We need a carrier that holds a freezer's condenser and its fan together, and makes the fan draw only through the fins. It slides into the machine room from the front as one unit.

Datum: the pan's top face, and the condenser's middle plane. The fin block is 195.2 mm wide, 32 mm deep and 224 mm high, with its centre 117 mm up. Four copper hairpins run through it sideways; their eight 8 mm legs are 28 mm apart in height and stick out at both ends. They can be expanded after fitting. The fan is 140 mm square, with a 135 mm duct and mounting holes on a 124.5 mm square; its axis is at the same centre, behind the fins. The deck above is 235 mm over the pan. The pan has two M4 threads for the carrier, 172 mm apart, evenly about the fin block's centre and 75 mm behind it.

Fins and tubes weigh about 0.5 kg, the fan with its guard 0.25 kg. Expect vibration and warm, dusty air. Quantity: 3,000 a year.

One U of 1 mm galvanised sheet does both jobs: its cheeks hold the tubes and its back holds the fan. Laser cutting and folding suit the number, and the loads are small.

The U is 198 mm wide, so the fin block has 0.4 mm of play at each end. Eight holes in each cheek take the tubes, which are expanded in them and need no brackets. They are cut at 8.2 mm, since 8 mm would leave an 8 mm tube no play to slide in; the expansion then takes up the 0.1 mm all round. The tubes are expanded in the fins' collars as well, so the fins' designer is asked for a bore of 8.2 mm there too.

The sheet is 77 mm deep. That leaves 44 mm between fins and back, so the fan can draw from the corners of the block as well as from the area before its duct. The back has a 135 mm mouth to match the duct, and four 4 mm holes for pressed studs.

The cheeks stand on the pan, and a 24 mm foot at the back takes two screws. The top ends 1 mm under the deck. The sheet leaves gaps of 6 mm above the fins and 5 mm below them. Left open, they would be nearly 5% of the opening, and the fan should draw only through the fins. So a strip of soft EPDM foam, 8 mm thick, 20 mm wide and 196 mm long, is pressed into each gap from the front once the unit is screwed down. The strips are pieces of their own; the program builds the sheet alone. Behind the upper strip, the 1 mm slit between the sheet and the deck stays open: 198 + 2 × 57 = 312 mm², or 0.7% of the opening.

CAD program (build123d, mm):

```python
"""Condenser shroud, placed as in the cabinet: the pan's top face is z = 50, the fin block's centre is (116, 209, 167), and the front is toward -y."""

from build123d import *

UP = (0, 0, 1)
BACK = (0, 1, 0)
RIGHT = (1, 0, 0)
SHEET = 1
CLEAR = 4.8
PAN_Z = 50
DECK_Z = 285
NUT_PITCH = 30
CONDENSER = Vector(116, 209, 167)
PASSES = 8
PASS_PITCH = 28
FIN_W = 32
PASS_Z = [PASS_PITCH * (k - (PASSES - 1) / 2) for k in range(PASSES)]
SHROUD_W, SHROUD_Y = 198, (CONDENSER.Y - FIN_W / 2, 270)
FAN_P = 124.5
FAN_BORE = 135
EVAP_D = 8


def seats(way, points):
    """Places whose z axis points that way: where screw heads and bought parts sit."""
    return [Plane(p, z_dir=way).location for p in points]


def facing(way, x, y, z):
    """A place on an upright face, with its own z out of that face and its own y up."""
    return Plane((x, y, z), x_dir=Vector(UP).cross(Vector(way)), z_dir=way).location


def pair(middle, pitch=NUT_PITCH):
    return middle - pitch / 2, middle + pitch / 2


SHROUD_SCREWS = seats(UP, [(x, SHROUD_Y[1] + 14, PAN_Z + SHEET) for x in pair(CONDENSER.X, SHROUD_W - 26)])
FAN_AT = facing(BACK, CONDENSER.X, SHROUD_Y[1], CONDENSER.Z)
FAN_STUDS = [FAN_AT * Pos(u, v) for u in pair(0, FAN_P) for v in pair(0, FAN_P)]


def run(section, axis, start, end, mode=Mode.ADD):
    """Extrudes a section, drawn in the two other coordinates, along x, y or z."""
    way = Vector(*(float(axis == k) for k in "xyz"))
    plane = {"x": Plane.YZ, "y": Plane.XZ, "z": Plane.XY}[axis]
    extrude(Pos(way * start) * (plane * section), amount=end - start, dir=way, mode=mode)


def shape(*corners):
    """A polygon; a corner's third number is its radius."""
    face = Face(Wire.make_polygon([c[:2] for c in corners]))
    for x, y, r in (c for c in corners if len(c) == 3):
        face = face.fillet_2d(r, [face.vertices().sort_by_distance((x, y, 0))[0]])
    return face


def oblong(x0, x1, y0, y1, *r):
    return shape((x0, y0, *r), (x1, y0, *r), (x1, y1, *r), (x0, y1, *r))


def fold(t, *line):
    """The section of a bent sheet, whose metal lies left of the line (right, if t < 0). A corner's third number is its inside radius, else t."""
    near = [Vector(*c[:2]) for c in line]
    n = [(b - a).normalized().rotate(Axis.Z, 90) for a, b in zip(near, near[1:])]
    far = [p + (a + b) * (t / (1 + a.dot(b))) for p, a, b in zip(near, n[:1] + n, n + n[-1:])]
    near, far = [(p.X, p.Y) for p in near], [(p.X, p.Y) for p in far]
    for k in range(1, len(line) - 1):
        r, outside = (*line[k], abs(t))[2], n[k - 1].cross(n[k]).Z * t > 0
        near[k] += (r + abs(t) * outside,)
        far[k] += (r + abs(t) * (not outside),)
    return shape(*near, *far[::-1])


def holes(d, *groups, depth=6):
    with Locations(*[p for group in groups for p in group]):
        Hole(d / 2, depth)


(x0, x1), (front, back) = pair(CONDENSER.X, SHROUD_W), SHROUD_Y
with BuildPart() as shroud:
    run(fold(-SHEET, (x0, front), (x0, back), (x1, back), (x1, front)), "z", PAN_Z + 4, DECK_Z - 1)  # foam strips shut the gaps above and below the fins
    run(fold(SHEET, (back - SHEET, PAN_Z + 10), (back - SHEET, PAN_Z), (back + 24, PAN_Z)), "x", x0 + 5, x1 - 5)
    for x in (x0, x1 - SHEET):
        run(oblong(front, back - 6, PAN_Z, PAN_Z + 10), "x", x, x + SHEET)
    holes(EVAP_D + 0.2, [facing(RIGHT, CONDENSER.X, CONDENSER.Y, CONDENSER.Z + v) for v in PASS_Z], depth=SHROUD_W)  # the tubes slide in, and are then expanded
    holes(FAN_BORE, [FAN_AT])
    holes(4, FAN_STUDS)
    holes(CLEAR, SHROUD_SCREWS, depth=2)

result = shroud.part
```
